A welder in gloves opens and closes a torch clamp with this nut, which must pull about 900 N by hand alone. It runs on a stainless M8 bolt that stands 26 mm out of the clamp's seat and ends in a fixed 9 mm washer; the seat takes a face up to 20 mm across, the clamp's back stands 2 mm proud beside it, and the nut must back off at least 2 mm for the bolt to swing aside, without ever leaving it. Spatter, heat from the torch and rough hire use are normal, at 200 pieces a year.

Finger force sets the diameter. At a 43 mm rim, 70 N gives 1.5 N m. The wide boss rubs on a mean radius of 7 mm, so at a friction of 0.15 the nut factor is 0.234 and not the 0.2 of a plain nut, and on M8 that pulls about 1.5 / (0.234 × 0.008) = 800 N. The full 900 N takes 1.7 N m, or 78 N at the rim.

All its surfaces are round but for the rim's knurl, so it is turned from 6061 bar in one piece, knurled on the same lathe and then anodised. The rim is first turned to about 42.5 mm, as rolling the knurl raises it to 43 mm. A moulded knob would need a tool for 200 pieces and would suffer from spatter.

A boss 20 mm across and 12 mm long bears on the seat. It also lifts the rim 10 mm clear of the clamp's back, which leaves room for gloved fingertips. The rim is 6.5 mm thick and has a coarse straight knurl, of 1.6 mm pitch and 0.6 mm deep. A smooth rim would fall short: at a friction of about 0.3, a worn glove that pinches with 100 N from either side slips at 60 N, which pulls only some 690 N. For the full 900 N the same pinch needs a friction of 0.39. A groove's 45° flank holds the glove with (1 + 0.3) / (1 − 0.3) = 1.86 times the force that presses it in, so it is enough that 6% of the pinch bears on the flanks: 0.94 × 0.3 + 0.06 × 1.86 = 0.39.

The M8 thread runs through the full 18.5 mm, or 2.3 diameters, which suits aluminium on a steel bolt that is worked daily. Of the bolt's 26 mm, 7.5 mm remain: six turns of slack before the nut meets the washer.

The part in FreeCAD (millimetres):

```python
"""Handwheel."""

import FreeCAD as App
import Part
from FreeCAD import Vector

BOLT_D = 8
WHEEL_D, WHEEL_T, WHEEL_BOSS_D, WHEEL_BOSS_L = 43, 6.5, 20, 12
KNURL_TEETH, KNURL_DEPTH = 84, 0.6  # straight, of 1.6 pitch; rolled before anodising

edge = 0.5

boss = Part.makeCylinder(WHEEL_BOSS_D / 2, WHEEL_BOSS_L)
boss = boss.makeChamfer(edge, [e for e in boss.Edges if e.CenterOfMass.z < 0.01])

wheel = Part.makeCylinder(WHEEL_D / 2, WHEEL_T, Vector(0, 0, WHEEL_BOSS_L))
wheel = wheel.makeChamfer(edge, [e for e in wheel.Edges if isinstance(e.Curve, Part.Circle)])

part = boss.fuse(wheel).removeSplitter()
part = part.cut(Part.makeCylinder(BOLT_D / 2, WHEEL_BOSS_L + WHEEL_T))

# grooves of 90 degrees
r, z = WHEEL_D / 2, WHEEL_BOSS_L - 0.5
profile = Part.makePolygon([
    Vector(r - KNURL_DEPTH, 0, z),
    Vector(r, -KNURL_DEPTH, z),
    Vector(r + KNURL_DEPTH, 0, z),
    Vector(r, KNURL_DEPTH, z),
    Vector(r - KNURL_DEPTH, 0, z),
])
groove = Part.Face(profile).extrude(Vector(0, 0, WHEEL_T + 1))
grooves = [groove.rotated(Vector(0, 0, 0), Vector(0, 0, 1), i * 360 / KNURL_TEETH) for i in range(KNURL_TEETH)]
part = part.cut(grooves)

result = part
Part.show(result)
```
